The drive that tilts an underwater camera sits in a square aluminium housing, and its rear end is open. Close it against 3.0 MPa of seawater, and let the closure carry the drive's circuit board, so that both come out together.

From the housing's rear face, on the bore's axis: the housing is 60 mm square, the bore is 42 mm, and four M4 threads lie on a 51 mm circle on the diagonals. A block of foam leaves only 14 mm behind that face, screw heads included. M4 socket heads are 4 mm high.

The board is round, 38 mm across. It stands on two spacers with M3 studs 6 mm long, 14.5 mm either side of the axis. 40 pieces a year.

The foam leaves 14 mm and the screw heads take 4, so the flange can be 10 mm thick at most. I make it 8 mm. It is a 60 mm disc, turned from 6061-T6 bar and hard anodised.

A spigot goes 9 mm into the bore and carries a 2 mm O-ring in a 1.5 mm groove. It also gives depth for the board's M3 threads. They are tapped 7 mm deep from its face, and about 8 mm of solid metal remains below the drill point, so they can't leak.

A pocket 22 mm across and 4 mm deep lies in the middle of the spigot. The cap is still 13 mm thick there, and the stress is about 1.24 x 3.0 x (21 / 13)² = 10 MPa.

Pressure pushes the cap on with 3.0 x π x 21² = 4.2 kN. The M4 screws only have to hold it in air.

CAD program (CadQuery, mm):

```python
"""Tilt cap."""

from math import radians, tan
import cadquery as cq

PITCH = {3: 0.5, 4: 0.7, 5: 0.8, 6: 1, 8: 1.25, 12: 1.5, 16: 1.5, 24: 1.5}  # fine from M12
CLEAR = {3: 3.4, 4: 4.5, 5: 5.5, 6: 6.6, 8: 9, 12: 13.5}
POINT = 118  # drill point angle
LEAD_IN = 0.5

SPIGOT_L = 9
GROOVE_W = 2.7
GROOVE_DEPTH = 1.5
FIT = 0.025  # off the radius of a spigot
TILT_HALF = 30
TILT_BORE_R = 21
TILT_SCREW_R = 25.5
TILT_FLANGE = 8
TILT_BOARD_SCREW = 14.5


def turned(profile):
    """Revolves (radius, height) about Z."""
    return cq.Workplane("XZ").polyline(profile).close().revolve(360, (0, 0, 0), (0, 1, 0))


def tapped(m, thread):
    r = m / 2
    core = r - PITCH[m] / 2
    depth = thread + 2.5 * PITCH[m]
    tip = depth + core / tan(radians(POINT / 2))
    return turned([(0, 0), (r, 0), (r, -thread), (core, -thread), (core, -depth), (0, -tip)])


def groove(r, middle):
    """An O-ring groove in a profile that rises along an outer face."""
    return [(r, middle - GROOVE_W / 2), (r - GROOVE_DEPTH, middle - GROOVE_W / 2), (r - GROOVE_DEPTH, middle + GROOVE_W / 2), (r, middle + GROOVE_W / 2)]


def flange(r, start, end):
    return [(r - LEAD_IN, start), (r, start + LEAD_IN), (r, end - LEAD_IN), (r - LEAD_IN, end)]


def spigot(r, length):
    """Rises from z = 0, with its O-ring groove and lead-in."""
    return [(r, 0), *groove(r, SPIGOT_L / 2), (r, length - 1), (r - 0.4, length)]


TILT_CAP = [(0, -TILT_FLANGE), *flange(TILT_HALF, -TILT_FLANGE, 0), *spigot(TILT_BORE_R - FIT, SPIGOT_L), (11, SPIGOT_L), (11, SPIGOT_L - 4), (0, SPIGOT_L - 4)]

board_hole = tapped(3, 7).val()
board_holes = (
    cq.Workplane("XY", origin=(0, 0, SPIGOT_L))
    .pushPoints([(0, TILT_BOARD_SCREW), (0, -TILT_BOARD_SCREW)])
    .eachpoint(lambda loc: board_hole.moved(loc))
)

cap = (
    turned(TILT_CAP)
    .faces("<Z")
    .workplane()
    .polarArray(TILT_SCREW_R, 45, 360, 4)
    .hole(CLEAR[4])
    .cut(board_holes)
)

result = cap
```
